- Keeps the enamelled wire of an alternator's stator off the sharp steel of one slot.
- Slot: 28 mm long and 15.2 mm deep; 5.3 mm wide at its inner end, widening by 5° a side to a round bottom of 3.6 mm radius. A separate wedge closes the inner end.
- The slot must still take 84 wires of 0.8 mm.
- Up to 60 V between wire and steel; at least 1.5 mm of surface path at the slot's ends.
- At most 6 mm may stand out at each end, where the wires turn.
- Winding temperature up to 180 °C; varnished after winding.
- 36 in each machine, 720,000 a year.

Space is the difficulty. The slot measures about 94 mm2, and 84 wires hold 42 mm2 of copper, so every tenth of a millimetre of lining costs room for wire. Aramid paper stands 180 °C and takes varnish, and at 0.18 mm thick it uses only about 6 mm2.

The liner is one strip bent into a U that follows both flanks and the round bottom. It stays open at the inner end, where the wedge lies, so there is no overlap to take up space.

It is 36 mm long and stands out 4 mm at each end of the steel. The surface path needs 1.5 mm, so a liner that slips 2 mm during winding still insulates.

At 720,000 a year the strips are cut and bent in a press tool from a roll of paper.

The part in build123d (millimetres):

```python
"""Slot liner."""

from math import cos, radians, sin, tan
from build123d import *

SLOTS = 36
TOOTH_W = 2.4
SLOT_IN, SLOT_OUT = 44, 59.2
LINER_T, LINER_L = 0.18, 36
DRAFT = 1.5


def polar(radius, angle):
    return radius * cos(radians(angle)), radius * sin(radians(angle))


def lean(height, angle=DRAFT):
    return height * tan(radians(angle))


SLOT_FLARE = 180 / SLOTS
SLOT_CENTRE = (SLOT_OUT + TOOTH_W / 2) / (1 + sin(radians(SLOT_FLARE)))


def slot(inset=0, start=SLOT_IN):
    """A round-bottomed slot on +x between parallel teeth, less inset at its sides and bottom."""
    back, far = polar(SLOT_OUT - SLOT_CENTRE - inset, 90 + SLOT_FLARE)
    end = SLOT_CENTRE + back
    near = far - lean(end - start, SLOT_FLARE)
    with BuildSketch() as sketch:
        with BuildLine():
            Polyline((end, far), (start, near), (start, -near), (end, -far))
            ThreePointArc((end, -far), (SLOT_OUT - inset, 0), (end, far))
        make_face()
    return sketch.sketch


with BuildPart() as liner:
    with BuildSketch():
        add(slot())
        add(slot(LINER_T), mode=Mode.SUBTRACT)
    extrude(amount=LINER_L / 2, both=True)

result = liner.part
```
